Wanted: a propeller that drives a small underwater vehicle ahead when it turns anticlockwise, seen from astern. It should pull about as well in reverse. It gets 0.055 N m at 2,600 rpm and should give about 6 N at standstill, in a bore of 78 mm.

It is screwed to a rotor. From the rotor's aft face:
- the rotor's drum, 36 mm across, reaches 17 mm forward
- fixed screw heads on a 38 mm circle end 18 mm forward
- a boss, 14 mm across, stands 8.5 mm aft, followed by a 12 mm washer and a nut of 10 mm across flats, which must stay in reach
- three M3 threads lie on a 23 mm circle

Fresh and sea water, sunlight on deck, now and then some grit. We need 30 a year.

Thirty a year rule out a mould, so it is printed solid in ASA, which stands sunlight, then sanded and polished. Its closed end lies on the bed and the cup for the drum opens upward. The blades lie at only 11 to 21° to the bed and need support.

Three left-handed blades have a pitch of 48 mm and are 76 mm across, 1 mm clear of the bore. Their section is a symmetrical lens, which works alike in both directions. The edges are 0.9 mm thick, four to five printed layers of 0.2 mm.

At the hub a blade is about 2.1 mm thick and 15 mm wide. 2 N acting 11 mm out gives roughly 22 / 6.6 = 3.3 MPa.

The 40.5 mm hub is a 2 mm skirt round the drum and ends 1 mm short of the fixed screw heads. Three sunk M3 screws clamp a 3.5 mm floor. A 14.4 mm hole leaves the nut free.

CAD program (FreeCAD, mm):

```python
"""Left propeller. z points aft, and the rotor's aft face lies at z = 34."""

import math
import FreeCAD as App
import Part
from FreeCAD import Vector

CLEAR = {2: 2.4, 2.5: 2.9, 3: 3.4, 4: 4.5, 5: 5.5, 6: 6.6}  # ISO 273 medium


def polar(radius, angle, centre=(0, 0)):
    return centre[0] + radius * math.cos(math.radians(angle)), centre[1] + radius * math.sin(math.radians(angle))


def ring(radius, count, start=0):
    return [polar(radius, start + 360 * k / count) for k in range(count)]


SIDES = (1, -1)  # the two faces, and the two edges, of a blade's section
MAGNET_Z = 17
MAGNET_LENGTH = 6
MAGNET_END = MAGNET_Z + MAGNET_LENGTH
CAN_TOP = MAGNET_END + 4
COLLAR_Z = CAN_TOP + 1
WET_OD = 36
WET_BACK = COLLAR_Z + 6
WET_BOSS = 14
HUB_OD, HUB_SEAT, HUB_END, HUB_SCREWS = 40.5, WET_BACK + 3.5, 45, ring(11.5, 3, 60)
PROPELLER_D, BLADES, BLADE_PITCH, BLADE_Z, BLADE_EDGE = 76, 3, 48, 27, 0.9  # the edges are four to five printed layers thick
BLADE_SECTIONS = [(15, 15, 2.4), (23, 15, 2), (31, 14, 1.6), (39, 11, 1.3)]  # radius, chord, thickness of a lens-shaped foil, which pulls alike ahead and astern
ORIGIN, Z_AXIS = Vector(0, 0, 0), Vector(0, 0, 1)


def disc(d, z0, z1):
    return Part.makeCylinder(d / 2, z1 - z0, Vector(0, 0, z0))


def drill(body, places, d, depth):
    for x, y in places:
        body = body.cut(Part.makeCylinder(d / 2, depth, Vector(x, y, HUB_END - depth)))
    return body


def hub():
    """Revolves (radius, z) about z, with the outer corner rounded."""
    top_radius, rounding = 16.5, 12
    turn = math.degrees(math.atan2(HUB_OD / 2 - top_radius, HUB_END - HUB_SEAT))
    setback = rounding * math.tan(math.radians(turn / 2))
    centre = (HUB_OD / 2 - rounding, HUB_SEAT - setback)
    start, middle, end = [Vector(r, 0, z) for r, z in (polar(rounding, a, centre) for a in (0, turn / 2, turn))]
    sides = Part.makePolygon([end, Vector(top_radius, 0, HUB_END), Vector(0, 0, HUB_END),
                              Vector(0, 0, MAGNET_Z), Vector(HUB_OD / 2, 0, MAGNET_Z), start])
    profile = Part.Wire([Part.Arc(start, middle, end).toShape()] + sides.Edges)
    return Part.Face(profile).revolve(ORIGIN, Z_AXIS, 360)


def foil(chord, thick):
    edges = []
    for s in SIDES:
        a = Vector(0, -s * chord / 2, s * BLADE_EDGE / 2)
        b = Vector(0, s * chord / 2, s * BLADE_EDGE / 2)
        c = Vector(0, s * chord / 2, -s * BLADE_EDGE / 2)
        edges.append(Part.Arc(a, Vector(0, 0, s * thick / 2), b).toShape())
        edges.append(Part.LineSegment(b, c).toShape())
    return Part.Wire(edges)


def blade():
    sections = []
    for radius, chord, thick in BLADE_SECTIONS:
        section = foil(chord, thick)
        section.rotate(ORIGIN, Vector(1, 0, 0), math.degrees(math.atan(BLADE_PITCH / (2 * math.pi * radius))))
        section.translate(Vector(radius, 0, BLADE_Z))
        sections.append(section)
    vane = Part.makeLoft(sections, True, False, False, 8)
    # the cylinder's seam is turned away from the blade's tip
    return vane.common(disc(PROPELLER_D, 0, HUB_END).rotated(ORIGIN, Z_AXIS, 180))


def make_right_propeller():
    vane = blade()
    vanes = [vane.rotated(ORIGIN, Z_AXIS, 360 * k / BLADES) for k in range(BLADES)]
    propeller = hub().multiFuse(vanes).removeSplitter()
    propeller = propeller.cut(disc(WET_OD + 0.4, MAGNET_Z, WET_BACK))
    propeller = propeller.cut(disc(WET_BOSS + 0.4, WET_BACK, HUB_END))
    propeller = drill(propeller, HUB_SCREWS, CLEAR[3], HUB_END - WET_BACK)
    propeller = drill(propeller, HUB_SCREWS, 6.2, HUB_END - HUB_SEAT)
    return propeller.removeSplitter()


result = make_right_propeller().mirror(ORIGIN, Vector(0, 1, 0))
Part.show(result)
```
